- Closes a service window through which a drive belt is fitted and its tension measured.
- Window: 34 × 62 mm with 8 mm corners, in a flat painted aluminium face. Its centre is the datum.
- The housing has four M4 threads, at ±16 mm across and ±38 mm along.
- A 2 mm rubber gasket, cut to the cover's outline, lies between and is squeezed to 1.7 mm.
- The housing's rear edge runs along the window, 25 mm from its centre.
- Must keep out dust and splashes; carries no other load.
- Two on each robot, 600 a year.

A flat plate is all this needs, so it is laser-cut from 2 mm mild steel sheet and painted, with no bends and no tooling.

The outline is 48 × 90 mm with 6 mm corners. Across, that leaves 7 mm of gasket beside the window and keeps the cover 1 mm inside the housing's edge. Along, there are 14 mm at each end, because the screws stand there, beyond the window. Placed beside it, they would have made the cover too wide for the face.

Four 4.5 mm holes clear the M4 screws. The edge of each hole is 4.75 mm from the window's end, so the gasket still seals between them.

The part in CadQuery (millimetres):

```python
"""Belt cover."""

import cadquery as cq

CLEAR = {3: 3.4, 4: 4.5, 5: 5.5, 6: 6.6, 8: 9, 10: 11, 12: 13.5, 16: 17.5}  # ISO 273, medium
SHEET = 2
BELT_COVER = (48, 90, 6)
BELT_COVER_SCREWS = [(x, y) for x in (-16, 16) for y in (-38, 38)]

length, width, radius = BELT_COVER

result = (
    cq.Workplane("XY")
    .rect(length, width)
    .extrude(SHEET)
    .edges("|Z")
    .fillet(radius)
    .faces(">Z")
    .workplane(origin=(0, 0, SHEET))
    .pushPoints(BELT_COVER_SCREWS)
    .hole(CLEAR[4])
)
```
